A servo motor hangs from its machine by this piece, which also carries the front shaft bearing with about 760 N radially and 270 N axially, and passes on 36 N m of peak torque. Measured back from the mounting face at z = 0, its neighbours are the machine's seat for a 95 j6 pilot up to 3 mm high with four M8 bolts on a 115 mm circle at 45° to x and y, a 47 × 7 mm shaft seal from z = 2.3, a 30 mm shaft whose circlip at z = 10.5 goes on from the front before the seal and is about 40 mm across when spread, a 55 × 13 mm bearing from z = 12, a flat ring 79 mm across that clamps the bearing with four M4 screws on a 67 mm circle, and the motor housing, which starts at z = 11 with an 82 H7 bore, four M5 screws from behind at x ±52, y ±27, and a 4 mm dowel at x 0, y −51. The joint must keep out water jets, and 3,000 a year are needed.

Pilot, seal and bearing must run true to the housing's bore, so one casting carries all of them and is turned from both sides. A356 is gravity die cast with 1.5° of draft and 1 mm of stock on the machined faces, except that the seats for seal and bearing are bored from a throat cored to about 41 mm, which takes about 3 and 7 mm a side; the recess round the seal stays as cast.

- **Plate:** 11 mm thick. The M5 holes are blind, 10 mm deep with flat bottoms, so the mounting face stays closed.
- **Spigot:** 81.99 mm, with a groove that squeezes a 1.5 mm O-ring by 23 %.
- **Bearing seat:** 54.99 mm and 12.85 mm deep. The 13 mm bearing stands 0.15 mm proud, so the clamp ring presses on it and not only on the hub.
- **Hub:** 79 mm across, which leaves 4 mm of metal on both sides of each M4 thread.

CAD program (FreeCAD, mm):

```python
"""Front flange."""

import math
import FreeCAD as App
import Part
from FreeCAD import Vector

STOCK = 1  # on each cast face that is machined
DRAFT = 1.5
LEAD = 0.5  # lead-in chamfers
EDGE_BREAK = 0.3  # on the castings' cut edges that a hand meets
REGISTER_SLIP = 0.01  # the spigot is h6 in the housing's H7 bore, and centres the front bearing and with it the rotor
SEAT_GRIP = 0.01
DOWEL_GRIP = 0.02
GROOVE_W = 2
GROOVE_DEEP = 1.15
PITCH = {3: 0.5, 4: 0.7, 5: 0.8, 8: 1.25, 16: 1.5}
DOWEL_D = 4
DOWEL_IN = 6
FRAME = 115
FLANGE_T, FLANGE_CLIP, FLANGE_BLEND = 11, 7, 3
BOLT_CIRCLE, BOLT_HOLE = 115, 10
PILOT_D, PILOT_H = 95, 2.8
RECESS_D, RECESS_Z = 87, 2
SEAL_D, SEAL_W, SEAL_Z = 47, 7, 2.3  # DIN 3760: its seat is 0.3 deeper than it is wide
THROAT_D = 43  # behind the seal
FRONT_BEARING, FRONT_BEARING_Z = (30, 55, 13), 12  # 6006: bore, outside, width
FRONT_BEARING_END = FRONT_BEARING_Z + FRONT_BEARING[2]
CLAMP_NIP = 0.15
CLAMP_R, CLAMP_SCREWS, CLAMP_TAP, CLAMP_DRILL = 33.5, [0, 90, 180, 270], 10.5, 12.5
FRONT_HUB_D, FRONT_HUB_Z = 79, FRONT_BEARING_END - CLAMP_NIP
FRONT_SPIGOT_D, FRONT_SPIGOT_Z, FRONT_ORING_Z = 82, 20, 15
FRONT_SCREW_X, FRONT_SCREW_Y, FRONT_TAP, FRONT_DRILL = 52, 27, 8.7, 10  # from behind, into blind holes with flat bottoms
FRONT_SCREWS = [(x * FRONT_SCREW_X, y * FRONT_SCREW_Y) for x, y in ((1, 1), (-1, 1), (-1, -1), (1, -1))]
FRONT_DOWEL = (0, -51)


def polar(r, angle):
    return r * math.cos(math.radians(angle)), r * math.sin(math.radians(angle))


def slope(angle):
    return math.tan(math.radians(angle))


def turned(*points):
    """A solid turned about z from its half section through (radius, z) points."""
    corners = [Vector(r, 0, z) for r, z in points]
    face = Part.Face(Part.makePolygon(corners + corners[:1]))
    return face.revolve(Vector(0, 0, 0), Vector(0, 0, 1), 360)


def clipped_square(side, clip, blend, inset, z):
    """The outline at one level, drawn in by the inset all round."""
    near = side / 2 - blend
    far = side / 2 - clip - blend * slope(22.5)
    arcs = []
    for turn in (0, 90, 180, 270):
        for x, y, start in ((near, far, turn), (far, near, turn + 45)):
            centre = App.Rotation(Vector(0, 0, 1), turn).multVec(Vector(x, y, z))
            arcs.append(Part.makeCircle(blend - inset, centre, Vector(0, 0, 1), start, start + 45))
    edges = []
    for arc, following in zip(arcs, arcs[1:] + arcs[:1]):
        edges.append(arc)
        edges.append(Part.makeLine(arc.valueAt(arc.LastParameter), following.valueAt(following.FirstParameter)))
    return Part.Wire(edges)


def tapped_hole(d, tap, drill, point=20):
    """A blind tapped hole from z = 0 down, with its drill's point."""
    core = (d - PITCH[d]) / 2
    return turned((0, 0), (d / 2, 0), (d / 2, -tap), (core, -tap), (core, -drill), (0, -drill - core * slope(point)))


def plain_hole(d, deep):
    """A blind hole from z = 0 down, with its drill's point."""
    return turned((0, 0), (d / 2, 0), (d / 2, -deep), (0, -deep - d / 2 * slope(20)))


def spigot_groove(d, slip, z):
    """The corners of an O-ring groove in a spigot, toward +z."""
    r = (d - slip) / 2
    return (r, z - GROOVE_W / 2), (d / 2 - GROOVE_DEEP, z - GROOVE_W / 2), (d / 2 - GROOVE_DEEP, z + GROOVE_W / 2), (r, z + GROOVE_W / 2)


# pilot and spigot meet halfway through the plate
FLANGE_FRONT = [(PILOT_D / 2 - 0.4, -PILOT_H), (PILOT_D / 2, 0.4 - PILOT_H), (PILOT_D / 2, FLANGE_T / 2)]
FRONT_SPIGOT_R = (FRONT_SPIGOT_D - REGISTER_SLIP) / 2
FLANGE_BACK = [(FRONT_SPIGOT_R, FLANGE_T / 2), *spigot_groove(FRONT_SPIGOT_D, REGISTER_SLIP, FRONT_ORING_Z), (FRONT_SPIGOT_R, FRONT_SPIGOT_Z - LEAD),
               (FRONT_SPIGOT_R - LEAD, FRONT_SPIGOT_Z), (FRONT_HUB_D / 2, FRONT_SPIGOT_Z), (FRONT_HUB_D / 2, FRONT_HUB_Z - LEAD), (FRONT_HUB_D / 2 - LEAD, FRONT_HUB_Z)]
SEAL_SEAT = [(SEAL_D / 2 + 0.3, RECESS_Z), (SEAL_D / 2, RECESS_Z + 0.9), (SEAL_D / 2, SEAL_Z + SEAL_W), (THROAT_D / 2, SEAL_Z + SEAL_W)]
SEAT_R = (FRONT_BEARING[1] - SEAT_GRIP) / 2
FRONT_SEAT = [(THROAT_D / 2, FRONT_BEARING_Z), (SEAT_R, FRONT_BEARING_Z), (SEAT_R, FRONT_HUB_Z - LEAD), (SEAT_R + LEAD, FRONT_HUB_Z)]

# square plate, drafted from the casting's front face at z = -STOCK
plate = Part.makeLoft([clipped_square(FRAME, FLANGE_CLIP, FLANGE_BLEND, (z + STOCK) * slope(DRAFT), z) for z in (0, FLANGE_T)], True, True)
bolts = [Part.makeCylinder(BOLT_HOLE / 2, FLANGE_T + 2 * STOCK, Vector(*polar(BOLT_CIRCLE / 2, a), -STOCK)) for a in (45, 135, 225, 315)]
plate = plate.cut(bolts)
# the outlines and bolt holes, on both faces
rims = [e for e in plate.Edges if abs(e.Vertexes[0].Z - e.Vertexes[-1].Z) < 1e-4]
plate = plate.makeChamfer(EDGE_BREAK, rims)

# the recess, which stays as cast
recess = Part.makeCone(RECESS_D / 2 + 0.2, RECESS_D / 2 - 0.9, PILOT_H + STOCK + RECESS_Z, Vector(0, 0, -PILOT_H - STOCK))
recess = recess.makeFillet(1.5, [e for e in recess.Edges if abs(e.CenterOfMass.z - RECESS_Z) < 1e-4])

flange = plate.fuse(turned((0, -PILOT_H), *FLANGE_FRONT, *FLANGE_BACK, (0, FRONT_HUB_Z))).removeSplitter()
flange = flange.cut(recess)
flange = flange.cut(turned((0, RECESS_Z), *SEAL_SEAT, *FRONT_SEAT, (0, FRONT_HUB_Z))).removeSplitter()
recess_rim = [e for e in flange.Edges if abs(e.CenterOfMass.z + PILOT_H) < 1e-4 and e.BoundBox.XMax < RECESS_D / 2 + 1]
flange = flange.makeChamfer(EDGE_BREAK, recess_rim)

holes = [tapped_hole(5, FRONT_TAP, FRONT_DRILL, point=0).translated(Vector(*p, FLANGE_T)) for p in FRONT_SCREWS]
holes += [tapped_hole(4, CLAMP_TAP, CLAMP_DRILL).translated(Vector(*polar(CLAMP_R, a), FRONT_HUB_Z)) for a in CLAMP_SCREWS]
holes.append(plain_hole(DOWEL_D - DOWEL_GRIP, DOWEL_IN + 1).translated(Vector(*FRONT_DOWEL, FLANGE_T)))

result = flange.cut(holes)
Part.show(result)
```
